This part keeps a robot's cables apart from the grease of the base gearing. It stands still while the turntable turns round it at up to 23 rpm.

Datum: the floor of the grease sump in the iron base, heights upward.
- Base: a 70 mm bore through the 16 mm floor. The joint must hold grease and needs no later access.
- Reducer and gear round the part: smallest bore 72 mm, from 7 mm up.
- Rotary shaft seal for a 70 mm shaft, between 130 and 140 mm. It is pushed on from above.
- Cable clamp, turning: a recess 74 mm wide whose roof is at 145 mm.
- Inside, a sleeve of 60 mm outside diameter turns freely over the whole length.
- 0 to 40 °C; 400 a year.

A seal lip runs on the outside and a press fit holds the foot, so the part is C45 steel. It is turned from seamless tube whose 62 mm bore stays. That leaves 1 mm round the turning sleeve and a 4 mm wall.

The foot is 70.08 mm across over 14 mm and is pressed into the base's 70 mm bore, which both holds it and closes the sump. A collar 76 mm across and 4 mm thick lands on the sump floor and sets the height.

Above the collar the outside is 70 mm, for the seal, and clears the reducer by 1 mm. The top ends at 144 mm, 1 mm under the roof of the clamp's recess. It tapers by 2 mm in radius over the last 4 mm, to lead the seal's lip on. That makes the end 66 mm across, which is about what a seal for a 70 mm shaft needs; with a taper of only 1 mm in radius it would be 68 mm, and its edge could catch and cut the lip. The taper begins at 140 mm, still clear of the lip's track.

The model, in CadQuery:

```python
"""Cable tube. z counts from the foot's lower end, 14 mm under the sump floor."""

import cadquery as cq

CABLE_TUBE = [(31, 1.5), (32.5, 0), (34.4, 0), (35.04, 0.6), (35.04, 14), (38, 14), (38, 18), (35, 18), (35, 154), (33, 158), (32.5, 158), (31, 156.5)]

tube = cq.Workplane("XZ").polyline(CABLE_TUBE).close().revolve(360, (0, 0, 0), (0, 1, 0))

result = tube
```
